- Seat for the fixed rod of a grab's closing cylinder, which pushes up with 339 kN.
- Heights are from the rod's shoulder.
- The rod is 80 mm across (79 at the shoulder's edge). Its 61.9 mm neck passes up through the seat, with an O-ring that stands out to 63 mm and must not be scraped.
- Two frame plates, 30 mm thick, have their inner faces 60.5 mm either side of the axis and level lower edges at 12 mm.
- A flange lies on top at 77 mm, with an 85 mm bore 29 mm deep. An oil spindle comes down to 107 mm.
- An M12 × 25 screw must lock the rod, in a neck groove at 42 mm.
- 60 a year.

339 kN should reach the frame plates by direct pressure and not through welds alone. The boss therefore keeps a full round rim, 196 mm across and 12 mm high, under the plates' lower edges. Above it, flats milled 121 mm apart fit between the plates. Even without welds the rim sees only 339,000 / (2 × 154 × 12) = 92 MPa in shear.

The 63.5 mm bore lets the O-ring through untouched. What remains under the rod's shoulder carries about 208 MPa, high but below yield in S355.

A spigot of 84.8 mm centres the boss in the flange with 0.2 mm of play for welding. It ends at 105 mm, 2 mm short of the spindle.

The piece is turned from bar. The lock screw's hole is wide for its first 41.5 mm, and only the inner part is tapped, so a short screw reaches the groove.

The model, in CadQuery:

```python
"""Rod boss."""

import cadquery as cq

LEAD = 1  # lead-in of bores
LEG_W = 120
HEAD_Z = 970
HEAD_T = 38
HEAD_ARCH_Z = 905
ROD_SEAT_Z = 893
ROD_BOSS_RIM_D = 196
ROD_BOSS_BORE = 63.5  # lets the neck's O-ring pass untouched
ROD_BOSS_SEAT = 85
WELD_FIT = 0.2  # play of a turned piece in the bore that it is welded into
ROD_SCREW_Z, ROD_SCREW_LENGTH = 935, 25  # locks the rod against turning
SHIM = (39, 80, 0.5)  # bore, outside and thickness of the shims against the frame plates' inner faces
HEAD_CHEEK_Y = LEG_W / 2 + SHIM[2]
FULL_STROKE = 420
BARREL_TOP = 872
GLAND_LENGTH = 80
NECK_D = 62
PISTON_TOP = BARREL_TOP - GLAND_LENGTH - FULL_STROKE
SPINDLE_SPIGOT = 8
SPINDLE_Z = HEAD_Z + HEAD_T
METRIC = {8: (1.25, 6.8, 9), 10: (1.5, 8.5, 11), 12: (1.75, 10.2, 13.5), 16: (2, 14, 17.5)}


def bore_inside(d, z0, z1, edge=LEAD):
    return [(d + 2 * edge, z0), (d, z0 + edge), (d, z1 - edge), (d + 2 * edge, z1)]


ROD_BOSS_H = SPINDLE_Z - SPINDLE_SPIGOT - ROD_SEAT_Z - 2
ROD_BOSS_BODY = HEAD_Z - ROD_SEAT_Z
ROD_BOSS = [
    (ROD_BOSS_RIM_D - 6, 0), (ROD_BOSS_RIM_D, 3), (ROD_BOSS_RIM_D, ROD_BOSS_BODY), (ROD_BOSS_SEAT - WELD_FIT, ROD_BOSS_BODY),
    (ROD_BOSS_SEAT - WELD_FIT, ROD_BOSS_H - 1), (ROD_BOSS_SEAT - 2, ROD_BOSS_H)], bore_inside(ROD_BOSS_BORE, 0, ROD_BOSS_H, 0.5)
ROD_SCREW_GROOVE = (NECK_D - 3, ROD_SCREW_Z - PISTON_TOP - 7, ROD_SCREW_Z - PISTON_TOP + 7)  # keeps the screw's burr off the neck's fit
ROD_SCREW_WELL = (ROD_BOSS_RIM_D - ROD_SCREW_GROOVE[0]) / 2 - ROD_SCREW_LENGTH - 2


def half_section(outside, inside):
    """Half the section of a turned piece, ready to revolve about z."""
    return cq.Workplane("XZ").polyline([(d / 2, z) for d, z in outside + inside[::-1]]).close()


cheeks = (
    cq.Workplane("XY", origin=(0, 0, HEAD_ARCH_Z - ROD_SEAT_Z))
    .pushPoints([(0, side * (HEAD_CHEEK_Y + ROD_BOSS_RIM_D / 2)) for side in (1, -1)])
    .box(ROD_BOSS_RIM_D, ROD_BOSS_RIM_D, ROD_BOSS_H, centered=(True, True, False))
)

result = (
    half_section(*ROD_BOSS)
    .revolve(360, (0, 0, 0), (0, 1, 0))
    .cut(cheeks)
    .copyWorkplane(cq.Workplane("YZ", origin=(ROD_BOSS_RIM_D / 2, 0, ROD_SCREW_Z - ROD_SEAT_Z)))
    .pushPoints([(0, 0)])
    .cboreHole(12, METRIC[12][2], ROD_SCREW_WELL, depth=ROD_BOSS_RIM_D / 2)
)
```
